Each end of a drawer panel needs a latch body, worked by a push-pull plunger. Let z = 0 be the panel's front, positive toward the user.

The panel is 1 mm thick with a 6.9 mm hole; the body goes in from the front and must hold itself. With the drawer shut, a fixed 1 mm plate fills z -2 to -1, with an 8.2 mm hole on axis. Plunger out: the body passes freely. Plunger pushed in 4 mm: it holds the plate against a 46 N pull.

Pulled out, the plunger has a 2.3 mm waist from z -3.6 to -1.7, a 3.9 mm land in front, a 4.7 mm stem from z 2.2 to 6.8, and a 4.1 mm tail behind. A 5.6 mm collar, from z 6.8 on, must stop on the body when the plunger is 4 mm in. Two sprung bumps, 4.9 across, need something to click over between z -14 (out) and -18 (in). The plunger must stay captive. Up to +50 °C, shut for years. Quantity: 8,000 a year.

PA6 takes repeated bending and lets the body snap into a plain hole. The head is split by a 1 mm slit, so its barbs, 7.7 across, can close through the 6.9 mm hole. The head reaches z 2.8, so that the plunger's stem stands in its 4.9 mm bore even when pulled out, and keeps them open.

Two struts carry a ring at the far end, and two legs point back from it toward the plate. Their jaws stand 2.4 apart, round the waist. When the 3.9 mm land comes between them, each leg moves out 0.75 and its 45-degree shoulder overlaps the hole's edge by 0.5. Strain is about 1.5 x 1.15 x 0.75/11.9² = 0.9 %.

The ring's 4.3 mm bore, from z -17.7 to -14.6, is what the bumps click through. The jaws' backs are raked to keep their grip on the tail when the plunger is pulled.

The mould parts along the axis, with one slide for the head and one for ring and legs. Holding force after long warm service is still to be tested.

The part in CadQuery (millimetres):

```python
"""Latch grommet."""

from math import radians, tan
import cadquery as cq

T = 1  # the panel's thickness
DRAFT = 1
HEAD_D, HEAD_T, HEAD_H = 11, 1.6, 2.8
NECK_D, NECK_L, BARB, BARB_L = 6.8, T + 0.3, 0.45, 4
HEAD_BORE, SLIT = 4.9, 1  # the split head closes as the barbs pass the panel; then the stem keeps it open
RING_L, RING_BORE = 3.1, 4.3  # the ring at the grommet's far end carries two struts and two legs
LEG_ROOT, LEG_TIP, LEG_W, LEG_SLOT, LEG_THIN = -14.6, -2.1, 3.2, 0.9, 0.25  # the legs point back at the plate
SHOULDER_D, SHOULDER_L, JAW_GAP, JAW_L = 7.7, 0.7, 2.4, 1.3  # their shoulders slope at 45 degrees
JAW_HOOK = 0.3  # the jaws' backs are raked, so that they keep their hold on the tail as the legs bend


def grommet_bore():
    """The room for the plunger's tail: round in the ring, flat between the legs, narrow between their jaws."""
    end, jaw, mouth = LEG_ROOT - RING_L, LEG_TIP - JAW_L, RING_BORE / 2 + 0.1
    flat = mouth - (jaw + JAW_HOOK - end) * tan(radians(DRAFT / 2))
    side = [(mouth, end), (flat, jaw + JAW_HOOK), (JAW_GAP / 2, jaw)]
    bore = (
        cq.Workplane("YZ")
        .polyline(side + [(-y, z) for y, z in reversed(side)])
        .close()
        .extrude(LEG_W / 2 + 0.1, both=True)
    )
    ring = cq.Workplane("XY", origin=(0, 0, end)).circle(RING_BORE / 2).extrude(RING_L)
    jaws = cq.Workplane("XY", origin=(0, 0, LEG_TIP)).rect(LEG_W + 0.2, JAW_GAP).extrude(-JAW_L)
    return bore.union(ring).union(jaws)


neck, shoulder, end = NECK_D / 2, SHOULDER_D / 2, LEG_ROOT - RING_L
legs = (
    cq.Workplane("XZ")
    .polyline([(0, LEG_TIP), (shoulder - SHOULDER_L, LEG_TIP), (shoulder, LEG_TIP - SHOULDER_L), (shoulder, LEG_TIP - JAW_L),
               (neck - LEG_THIN, LEG_TIP - 4), (neck, LEG_ROOT), (0, LEG_ROOT)])
    .close()
    .revolve(360, (0, 0), (0, 1))
    .intersect(cq.Workplane("XY").rect(LEG_W, HEAD_D).extrude(end))
)

grommet = (  # head, neck and shank
    cq.Workplane("XZ")
    .polyline([(0, HEAD_H), (neck, HEAD_H), (neck + 0.3, HEAD_T), (HEAD_D / 2, HEAD_T - 0.2), (HEAD_D / 2, 0.03), (neck, 0), (neck, end + 0.5),
               (neck - 0.2, end), (0, end)])
    .close()
    .revolve(360, (0, 0), (0, 1))
    .edges(cq.selectors.RadiusNthSelector(-1))
    .edges(">Z")
    .fillet(0.8)
)
for x in (-BARB, BARB):  # barbs behind the panel
    barb = cq.Solid.makeCone(neck - BARB - 0.1, neck, BARB_L, cq.Vector(x, 0, -NECK_L - BARB_L), cq.Vector(0, 0, 1))
    grommet = grommet.union(cq.Workplane(obj=barb))

# a window leaves two struts; a slit parts the head
root = cq.Workplane("XY", origin=(0, 0, LEG_ROOT))
window = root.rect(LEG_W + 2 * LEG_SLOT, HEAD_D).extrude(-T - LEG_ROOT)
slit = cq.Workplane("XY", origin=(0, 0, LEG_ROOT)).rect(SLIT, 2 * HEAD_D).extrude(HEAD_H - LEG_ROOT)
head_bore = cq.Workplane("XY", origin=(0, 0, HEAD_H)).circle(HEAD_BORE / 2).extrude(-HEAD_H - T)

result = grommet.cut(window).cut(slit).cut(head_bore).union(legs).cut(grommet_bore())
```
